- Job: roof the front of a pool robot and form its lifting handle.
- Datum: pool floor under the robot's centre; y rearward, z up, mm.
- Body shell: four towers with 4 mm holes, tops at z 197, at (±124, -99) and (±124, 11). Its ledge is at z 170.5 up to y -78, then climbs to 192.5 at y 30. Its humped deck lies under the hand slot, at mid-width at z 205 at y -128 and z 212.5 at y -109.
- Lid: seam at y 30, bowing to 39 round the outlet. Hinge brackets seat at z 222, x ±70, holes at y -26 and -13. Open arms stop at y 23, z 228.5.
- Outlet grille: 62 diameter at (0, -22.5), with bayonet slots for 5 mm pegs at z 230 to 233.
- Socket and switch: M16 stems at (±99, -49), seats at z 225, heads up to 29 across.
- Handle liner: M3 screws at x ±98, z 222.5, against y -139.5.
- Load: 155 N forward at (0, -127, 236).
- Sun and pool water; 20,000 a year.

The cover needs a handle, several accurate seats and a good outer face in one piece. I injection mould it in ASA, which keeps its colour in sun, with a 2.5 mm wall.

The hand slot is a funnel through the skin, about 203 × 40 mm below a 4 mm rounded rim. Its wall runs down behind the handle, so the handle is an angle rather than a flat strip: its one flange, at the rear, is about 13 mm deep at mid-length, and its front edge has none. Three small holes let trapped air out of it.

Four bosses meet the shell's towers and take screws from below, so no heads show. Shared equally, the lift is 39 N a screw, across its axis. It acts 39 mm above the tower tops, so it also tips the cover: 155 × 39 / 110 = 55 N, or about 27 N of pull on each rear screw. Smaller bosses carry the hinge brackets, and two ribs stop the open lid's arms.

A collar with two inward pegs holds the grille. Socket and switch sit in wells that widen upward from 31.5 mm at the seat. Notched ribs at the front take the liner's screws.

The model, in FreeCAD:

```python
"""Top cover."""

import math

import FreeCAD as App
import Part
from FreeCAD import Vector

SIDES = (1, -1)
WALL = 2.5
DRAFT = 0.6
FOOT_X, FOOT_Z, CORNER = 147, 168, (98, 124.5)
WALL_LEAN, WALL_BOW, CORNER_GROWTH = 0.09, 0.0028, 0.18
ROOF_X = (101, 117.5, 142)
ROOF = [
    (-184, 241.5, 63, 239, 237.5, 228.5, 219.5, 192),
    (-154, 242, 65, 240, 239, 233.5, 224.5, 194),
    (-124, 242.5, 67, 241, 240.5, 238.5, 231.5, 198),
    (-84, 242.5, 71, 240.5, 240.5, 239.5, 234, 200),
    (-44, 242, 74, 239, 240, 239, 233.5, 201),
    (-4, 241, 74, 237, 239, 237, 231.5, 202),
    (30, 239, 72, 235, 238, 235, 229.5, 203),
    (85, 235.5, 66, 231.5, 236, 232, 227, 206),
    (124, 233, 57, 230, 234.5, 229.5, 225, 208),
    (142, 231, 53, 228.5, 232, 227, 222.5, 207.5),
    (159, 223.5, 51, 222, 223.5, 220, 217, 204),
    (185, 207, 49, 206, 206, 204, 202, 191),
]
BROW = [(-139.5, 157), (-140.5, 177), (-145, 194), (-160, 219.5), (-174.5, 235), (-176, 251)]  # front edge of the handle, y and z
LINER_RIM = 3
SCOOP = [(-180, 239.5, 110, 230, 147, 157), (-164, 236.5, 102, 226, 135, 143), (-148, 233.5, 96, 224, 119, 129), (-138, 231.5, 89, 223, 100, 110), (-127, 229.5, 80, 222, 78, 84)]
LEDGE_Z, SEAM_START, SEAM_Y, SEAM_Z, LID_Z, SEAM_GAP = 170.5, -78, 30, 192.5, (205.5, 210), 0.5
SEAM_BOW = (26, 9)
KNEE_R = 8
DECK_RISE = [(-179, 190), (-161, 193), (-144, 198.5), (-128, 205), (-109, 212.5), (-84, 220)]
DECK_FALL = [(0, 0), (28, 0), (55, -8), (82, -15), (105, -18), (130, -22)]
SLOT_TOP, SLOT_FOOT = (246, 104, -127, -82), (193, 89, -124.5, -112)  # z, half length, front, back
SLOT_EDGE_R = 4
VENTS, VENT_D = [(-109, -126), (40, -134), (109, -126)], 4.5
PUMP_Y = -22.5
GRILLE_D = 62
BAYONET_Z = (230, 233)
BAYONET_PEG = (1.7, 5)
WELL, WELL_D, WELL_Z = (99, -49), 31.5, 225
PANEL_HOLE_D = 16  # M16 x 1 panel thread
TOWERS, TOWER_Z = [(s * 124, y) for s in SIDES for y in (-99, 11)], 197
LINER_SCREW, LINER_RIB_Y = (98, 222.5), -139.5
COVER_GATE_PAD = (146.8, -100)
HINGE_X = 70
HINGE_Z = 224
ARM_W = 9
BRACKET_SCREWS_Y = (-26, -13)
BRACKET_Z = 222
TILT = math.tan(math.radians(DRAFT))
SMALL = (2.9, 2.3, 3.3, 6.5)
MEDIUM = (3.5, 2.8, 4, 7.5)
PILOT = 1
BOSS = 3
ALONG_X = App.Placement(Vector(0, 0, 0), App.Rotation(Vector(1, 1, 1), 120))  # x along y, y along z
FORWARD = App.Placement(Vector(0, 0, 0), App.Rotation(Vector(1, 0, 0), 90))  # y along z, z toward -y


def outline(points, z=0):
    """A closed wire through corners (x, y) or (x, y, radius)."""
    ends = []
    for before, p, after in zip(points[-1:] + points[:-1], points, points[1:] + points[:1]):
        at = Vector(p[0], p[1], z)
        if len(p) < 3:
            ends.append((at, None, at))
            continue
        u, v = ((Vector(q[0], q[1], z) - at).normalize() for q in (before, after))
        half = u.getAngle(v) / 2
        ends.append((at + u * (p[2] / math.tan(half)), at + (u + v).normalize() * (p[2] / math.sin(half) - p[2]), at + v * (p[2] / math.tan(half))))
    edges = []
    for (a, mid, b), following in zip(ends, ends[1:] + ends[:1]):
        if mid is not None:
            edges.append(Part.Arc(a, mid, b).toShape())
        if (following[0] - b).Length > 1e-6:
            edges.append(Part.LineSegment(b, following[0]).toShape())
    return Part.Wire(edges)


def inset(points, d):
    """The same corners, d further in."""
    way = math.copysign(1, sum(a[0] * b[1] - a[1] * b[0] for a, b in zip(points, points[1:] + points[:1])))
    out = []
    for before, p, after in zip(points[-1:] + points[:-1], points, points[1:] + points[:1]):
        u = Vector(p[0] - before[0], p[1] - before[1], 0).normalize()
        v = Vector(after[0] - p[0], after[1] - p[1], 0).normalize()
        k = way * d / (1 + u.dot(v))
        radius = [max(p[2] - d * way * math.copysign(1, u.cross(v).z), 0.3)] if len(p) > 2 else []
        out.append((p[0] - k * (u.y + v.y), p[1] + k * (u.x + v.x), *radius))
    return out


def rect(w, h, r=0, at=(0, 0)):
    return [(at[0] + i * w / 2, at[1] + j * h / 2, *([r] if r else [])) for i, j in ((-1, -1), (1, -1), (1, 1), (-1, 1))]


def mirrored(half):
    """Corners for x >= 0, and then their mirror images."""
    return half + [(-p[0], *p[1:]) for p in half[::-1] if p[0]]


def walled(foot, head):
    """The solid between two outlines, with true planes and cones for walls wherever they allow it."""
    faces = [Part.Face(foot), Part.Face(head)]
    for a, b in zip(foot.Edges, head.Edges):
        a0, a1 = a.valueAt(a.FirstParameter), a.valueAt(a.LastParameter)
        b0, b1 = b.valueAt(b.FirstParameter), b.valueAt(b.LastParameter)
        along = a.tangentAt(a.FirstParameter)
        lines = isinstance(a.Curve, Part.Line) and isinstance(b.Curve, Part.Line)
        arcs = isinstance(a.Curve, Part.Circle) and isinstance(b.Curve, Part.Circle)
        angle = a.LastParameter - a.FirstParameter
        if lines and along.cross(b.tangentAt(b.FirstParameter)).Length < 1e-9:
            faces.append(Part.Face(Part.makePolygon([a0, a1, b1, b0, a0])))
        elif arcs and (a.Curve.Center - b.Curve.Center).cross(Vector(0, 0, 1)).Length < 1e-7 and abs(angle - (b.LastParameter - b.FirstParameter)) < 1e-7:
            center = a.Curve.Center
            faces.append(Part.LineSegment(a0, b0).toShape().revolve(center, (a0 - center).cross(along), math.degrees(angle)))
        else:
            faces.append(Part.makeRuledSurface(a, b))
    shell = Part.Compound(faces)
    shell.sewShape()
    return Part.Solid(shell)


def pad(points, z0, z1, draft=DRAFT, plane=App.Placement(), top=None):
    """An outline at z0, drawn to z1 and narrowing by the draft on its way."""
    if not draft and not top:
        solid = Part.Face(outline(points, z0)).extrude(Vector(0, 0, z1 - z0))
    else:
        solid = walled(outline(points, z0), outline(top or inset(points, abs(z1 - z0) * math.tan(math.radians(draft))), z1))
    return solid.transformed(plane.toMatrix())


def post(d, z0, z1, at=(0, 0), draft=DRAFT):
    """A round boss or hole of diameter d at z0, narrowing by the draft toward z1."""
    h = abs(z1 - z0)
    return Part.makeCone(d / 2, d / 2 - h * math.tan(math.radians(draft)), h, Vector(*at, z0), Vector(0, 0, math.copysign(1, z1 - z0)))


def pilot(screw, z0, z1, at=(0, 0)):
    """The cored hole in which a screw forms its thread, with its mouth at z0."""
    return post(screw[PILOT] + 0.1, z0, z1, at, 0.52)


def fair(points, z=0):
    """A fair curve, steered by its control points."""
    spans = len(points) - 3
    curve = Part.BSplineCurve()
    curve.buildFromPolesMultsKnots([Vector(p[0], p[1], z) for p in points], [4] + [1] * (spans - 1) + [4], [float(k) for k in range(spans + 1)], False, 3)
    return curve.toShape()


def closed(curve, *corners):
    start, end = curve.valueAt(curve.FirstParameter), curve.valueAt(curve.LastParameter)
    way = [end, *(Vector(*c, start.z) for c in corners), start]
    return Part.Wire([curve, *(Part.LineSegment(a, b).toShape() for a, b in zip(way, way[1:]))])


def loft(sections):
    return Part.makeLoft(sections, True, False, False, 8)


def between(rows, y):
    """The row at y, on curves that pass through the rows and never overshoot them."""
    rates = [[(v - u) / (b[0] - a[0]) for u, v in zip(a, b)] for a, b in zip(rows, rows[1:])]
    slopes = [rates[0], *([2 * p * q / (p + q) if p * q > 0 else 0 for p, q in zip(a, b)] for a, b in zip(rates, rates[1:])), rates[-1]]
    k = min(max(sum(r[0] <= y for r in rows) - 1, 0), len(rates) - 1)
    h = rows[k + 1][0] - rows[k][0]
    t = (y - rows[k][0]) / h
    return [(1 + 2 * t) * (1 - t) ** 2 * a + t * (1 - t) ** 2 * h * p + t * t * (3 - 2 * t) * b + t * t * (t - 1) * h * q for a, b, p, q in zip(rows[k], rows[k + 1], slopes[k], slopes[k + 1])]


def side_walls(w):
    def plan(z):
        rise = z - FOOT_Z
        foot = FOOT_X - w * math.hypot(1, (WALL_LEAN + 2 * WALL_BOW * rise) * (rise > 0))
        x = foot - WALL_LEAN * rise - WALL_BOW * rise**2
        return outline(mirrored([(x, -200), (x, CORNER[1] + x - CORNER[0], foot - CORNER[0] + CORNER_GROWTH * rise * (1 + w / 30))]), z)
    return loft([plan(FOOT_Z + 20 * k) for k in range(5)])


def roof(w):
    def section(y):
        _, crown, panel_x, panel_z, ridge_z, *heights = between(ROOF, y)
        flank, shoulder, eave = (Vector(x, z, 0) for x, z in zip(ROOF_X, heights))
        panel, ridge, down = Vector(panel_x, panel_z, 0), Vector(panel_x + 9, ridge_z, 0), (eave - shoulder).normalize()
        bow = Vector(panel_x / 2, crown - (crown - panel_z) / 6, 0)
        half = [eave + down * 22, eave, shoulder + down * 5, shoulder, shoulder + (flank - shoulder) * 0.3, flank, ridge + (flank - ridge) * 0.15, ridge, panel, panel + (bow - panel) * 0.1, bow, Vector(0, crown, 0)]
        depth = w * math.hypot(1, (between(ROOF, y + 1)[1] - between(ROOF, y - 1)[1]) / 2)
        half = [(p.x, p.y) for p in half]
        beyond = (half[0][0] + down.x * 5, half[0][1] + down.y * 5)
        points = inset(mirrored([beyond] + half), depth)[1:-1]
        return closed(fair(points, -y), (points[-1][0], 150), (points[0][0], 150)).transformed(FORWARD.toMatrix())
    return loft([section(ROOF[0][0] + (ROOF[-1][0] - ROOF[0][0]) * k / 30) for k in range(31)])


def skin(w):
    body = side_walls(w).common(roof(w)).Solids[0]
    if w:
        return body
    top = max(body.Faces, key=lambda f: f.CenterOfMass.z)
    return body.makeFillet(KNEE_R, [e for e in top.Edges if e.CenterOfMass.y > ROOF[0][0] + 1])


def behind_brow(w):
    """All that lies more than w behind the handle's front edge."""
    side = closed(fair([(y + w, z + w * 0.6) for y, z in BROW], -170), (200, 270), (200, 160))
    return Part.Face(side).extrude(Vector(0, 0, 340)).transformed(ALONG_X.toMatrix())


def scoop(w):
    """The mouth under the handle, w larger all round."""
    def section(y, crown, shoulder_x, shoulder_z, flank_x, foot_x):
        half = [(foot_x + 1, 150), (foot_x, 160), ((foot_x + flank_x) / 2, 185), (flank_x, 205), (shoulder_x, shoulder_z), (shoulder_x * 0.6, crown - 0.5), (0, crown)]
        return closed(fair(inset(mirrored(half), -w * 0.85)[1:-1], -y - w * 0.75)).transformed(FORWARD.toMatrix())
    return loft([section(*between(SCOOP, SCOOP[0][0] + (SCOOP[-1][0] - SCOOP[0][0]) * k / 6)) for k in range(7)])


def deck(w):
    """All below the humped floor of the handle's mouth."""
    ends = DECK_RISE[0][0], DECK_RISE[-1][0]
    rows = [between(DECK_RISE, ends[0] + (ends[1] - ends[0]) * k / 6) for k in range(7)]
    return loft([closed(fair([(x, z + fall - w * 1.06) for x, fall in mirrored(DECK_FALL[::-1])], -y), (-DECK_FALL[-1][0], 120), (DECK_FALL[-1][0], 120)).transformed(FORWARD.toMatrix()) for y, z in rows])


def seam_plan(gap, z0=160, z1=260):
    """All ahead of the seam between top cover and lid, which bows back round the outlet."""
    points = mirrored([(SEAM_BOW[0] * 0.6, SEAM_Y + SEAM_BOW[1] + gap, 20), (SEAM_BOW[0] + 2, SEAM_Y + gap, 6), (200, SEAM_Y + gap), (200, -250)])
    lean = math.copysign(TILT, -gap)
    return pad(inset(points, lean * (z0 - LID_Z[0])), z0, z1, top=inset(points, lean * (z1 - LID_Z[0])))


def below_cover(d):
    rise = (SEAM_Z - LEDGE_Z) / (SEAM_Y - SEAM_START)
    return pad([(-260, 100), (100, 100), (100, SEAM_Z + rise * (100 - SEAM_Y) + SEAM_GAP + d), (SEAM_START, LEDGE_Z + SEAM_GAP + d), (-260, LEDGE_Z + SEAM_GAP + d)], -250, 250, 0, ALONG_X)


def hand_slot(w):
    """The funnel behind the handle, w larger all round."""
    top, foot = (rect(2 * x + 2.1 * w, back - front + 2.2 * w, (back - front + 2.2 * w) / 2 - 1, (0, (front + back) / 2 + 0.1 * w)) for _, x, front, back in (SLOT_TOP, SLOT_FOOT))
    return pad(top, SLOT_TOP[0], SLOT_FOOT[0], top=foot)


def below_slot(d):
    """Where the funnel ends: just over the deck, and open toward the handle's mouth."""
    _, crown, x, z, flank, _ = SCOOP[-1]
    mouth = closed(fair(inset(mirrored([(flank + 7, 170), (flank + 6, 180), (flank + 3, 205), (x, z), (x * 0.6, crown - 0.5), (0, crown)]), -d)[1:-1], -SLOT_TOP[2] + 8))
    room_over_deck = Part.makeBox(222, SLOT_TOP[3] - SLOT_TOP[2] + 2, 56, Vector(-111, SLOT_TOP[2] - 8, 180))
    return [deck(-SEAM_GAP - d).common(room_over_deck), Part.Face(mouth).extrude(Vector(0, 0, -17)).transformed(FORWARD.toMatrix())]


def wells(w):
    return [post(WELL_D + 2 * w - 0.6 * w, WELL_Z - w, 255, (s * WELL[0], WELL[1]), -16) for s in SIDES]


def hanging_boss(screw, z, at):
    """A screw boss that rises from z into the roof.."""
    return post(screw[BOSS], z, 250, at, -DRAFT).cut(pilot(screw, z, 250, at))


bosses = [hanging_boss(MEDIUM, TOWER_Z, at) for at in TOWERS]
bosses += [hanging_boss(SMALL, BRACKET_Z, (s * HINGE_X, y)) for s in SIDES for y in BRACKET_SCREWS_Y]
bosses += [post(GRILLE_D + 3.6, BAYONET_Z[0], 250, (0, PUMP_Y), -DRAFT)]  # the grille's collar
ribs = [pad(rect(10, 1.8, at=(s * (LINER_SCREW[0] + 0.5), LINER_RIB_Y + 0.9)), LINER_SCREW[1] - 3.5, 245, -DRAFT).cut(scoop(WALL)) for s in SIDES]
stops = [pad(rect(10, 1.8, at=(s * HINGE_X, SEAM_Y - 7)), HINGE_Z + ARM_W / 2, 245, -DRAFT) for s in SIDES]
room = skin(WALL).cut([hand_slot(WALL), *wells(WALL), *ribs, *stops])
room = room.cut(bosses)

part = skin(0).common(behind_brow(LINER_RIM).common(seam_plan(-SEAM_GAP / 2)))
part = part.cut(below_cover(0))
part = part.cut(room)
part = part.cut([hand_slot(0), *wells(0)])
above = Part.Vertex(0, -60, 260)
top = min(part.Faces, key=lambda f: f.distToShape(above)[0])
rim = sorted(top.Wires, key=lambda w: w.Length)[-2]  # only the roof's own outline is longer
part = part.makeFillet(SLOT_EDGE_R, rim.Edges)
for tool in below_slot(0):
    part = part.cut(tool)
part = part.cut([Part.makeCylinder((PANEL_HOLE_D + 0.3) / 2, 5, Vector(s * WELL[0], WELL[1], WELL_Z - 4)) for s in SIDES])
part = part.cut(post(GRILLE_D + 0.3, BAYONET_Z[0], 250, (0, PUMP_Y), -DRAFT))
part = part.fuse([pad(rect(BAYONET_PEG[0] + 1, BAYONET_PEG[1], at=(s * (GRILLE_D - BAYONET_PEG[0] + 1) / 2, PUMP_Y)), *BAYONET_Z) for s in SIDES])
part = part.fuse(pad(rect(2, 20, at=(COVER_GATE_PAD[0] - 1, COVER_GATE_PAD[1])), LEDGE_Z + SEAM_GAP, LEDGE_Z + SEAM_GAP + 2, 0))
part = part.cut([post(VENT_D, 250, 220, at, -DRAFT) for at in VENTS])
for s in SIDES:  # notches for the liner's screws
    notch = [(s * LINER_SCREW[0] + x, LINER_SCREW[1] + z, *r) for x, z, *r in mirrored([(1.8, -7), (1.65, 1.65, 1.5)])]
    part = part.cut(pad(notch, -LINER_RIB_Y - 3, -LINER_RIB_Y + 1, 0, FORWARD))

result = part.removeSplitter()
Part.show(result)
```
